A motion platform's leg ends in a forged joint yoke. We need the piece that joins this yoke to a fixed post, so that a fitter can swing the hanging leg in and secure it from below.

Datum: the yoke's flat face, with the axis through its middle.
- Yoke: 62 mm round, with a recess 30 mm wide and 2.7 mm deep, and four 5.5 mm holes on a 52 mm circle.
- Post: 62 mm round, its top 8 mm below the datum. It has a socket 30 mm wide at the top, narrowing at 30° a side, 8.5 mm deep. An M12 screw comes up through it and ends 1 mm above the datum. A 5 mm dowel stands 3 mm out of the top at 23 mm radius, midway between two of the yoke's holes.

The turn needs setting only to about 2.5°. The leg pulls or pushes up to 13.8 kN, as much as 35° off the axis, at a joint 30 mm above the datum. Make 900 a year; they work indoors.

The fitter has a heavy leg in one hand, so the piece has to find its own seat. I turn it from C45 bar as an 8 mm flange with a conical hub below.

The cone is 29.9 mm wide in a 30 mm socket. It centres the leg to 0.05 mm, while the flat faces carry the load.

One M12 thread runs right through hub and flange, and the screw fills 17 mm of it. A 13.8 kN pull at 35° also tips the flange about its rim, so the screw takes 11.3 + 7.9 × 38 / 31 = 21 kN, or 249 MPa.

For the turn, a 7 mm hole drops over the 5 mm dowel. Its 1 mm of play at 23 mm radius allows 2.5° either way.

On top, a 29.95 mm spigot 2.5 mm high centres the yoke, just short of the recess's floor. Four M5 threads hold the yoke. The outside is painted.

The part in CadQuery (millimetres):

```python
"""Foot flange."""

import math
import cadquery as cq

PEDESTAL_CLOCK = 38
EDGE = 0.5
SLIP = 0.05  # play of a spigot in its seat
FOOT_FLANGE_T = 8
CONE_D, CONE_H, CONE_ANGLE = 30, 8, 30  # the flange's hub finds its pedestal by this cone
FOOT_SCREW = 12
CLOCK_R = 23
CLOCK_HOLE_D = 7
FLANGE_D, FLANGE_PCD, FLANGE_SCREW = 62, 52, 5
SPIGOT_D = 30
SPIGOT_H = 2.5
SPIGOT_LEAD = 0.5


def ring(d, count, first=0):
    """Points on a circle."""
    return [(d / 2 * math.cos(math.radians(a)), d / 2 * math.sin(math.radians(a))) for a in (first + 360 / count * k for k in range(count))]


FOOT_HOLES = ring(FLANGE_PCD, 4, 45 + PEDESTAL_CLOCK)
CLOCK_PIN = ring(2 * CLOCK_R, 1, PEDESTAL_CLOCK)


def spigot(z, way):
    """Outline of the spigot that centres a cardan flange, from its root to its tip."""
    r = (SPIGOT_D - SLIP) / 2
    return [(r, z), (r, z + way * (SPIGOT_H - SPIGOT_LEAD)), (r - SPIGOT_LEAD, z + way * SPIGOT_H)]


def cone(depth, play=0):
    """Outline of the foot's cone, from its small end up to the pedestal's top."""
    r = (CONE_D - play) / 2
    return [(r - depth * math.tan(math.radians(CONE_ANGLE)), -FOOT_FLANGE_T - depth), (r, -FOOT_FLANGE_T)]


FOOT_FLANGE = [(FOOT_SCREW / 2, -FOOT_FLANGE_T - CONE_H), *cone(CONE_H, 2 * SLIP), (FLANGE_D / 2, -FOOT_FLANGE_T), (FLANGE_D / 2, 0), *spigot(0, 1), (FOOT_SCREW / 2, SPIGOT_H)]

flange = (
    cq.Workplane("XZ")
    .polyline(FOOT_FLANGE)
    .close()
    .revolve(360, (0, 0, 0), (0, 1, 0))
    .edges("%CIRCLE")
    .edges(cq.selectors.RadiusNthSelector(-1))
    .chamfer(EDGE)
    .copyWorkplane(cq.Workplane("XY"))
    .pushPoints(FOOT_HOLES)
    .hole(FLANGE_SCREW)
    .pushPoints(CLOCK_PIN)
    .hole(CLOCK_HOLE_D)
)

result = flange
```
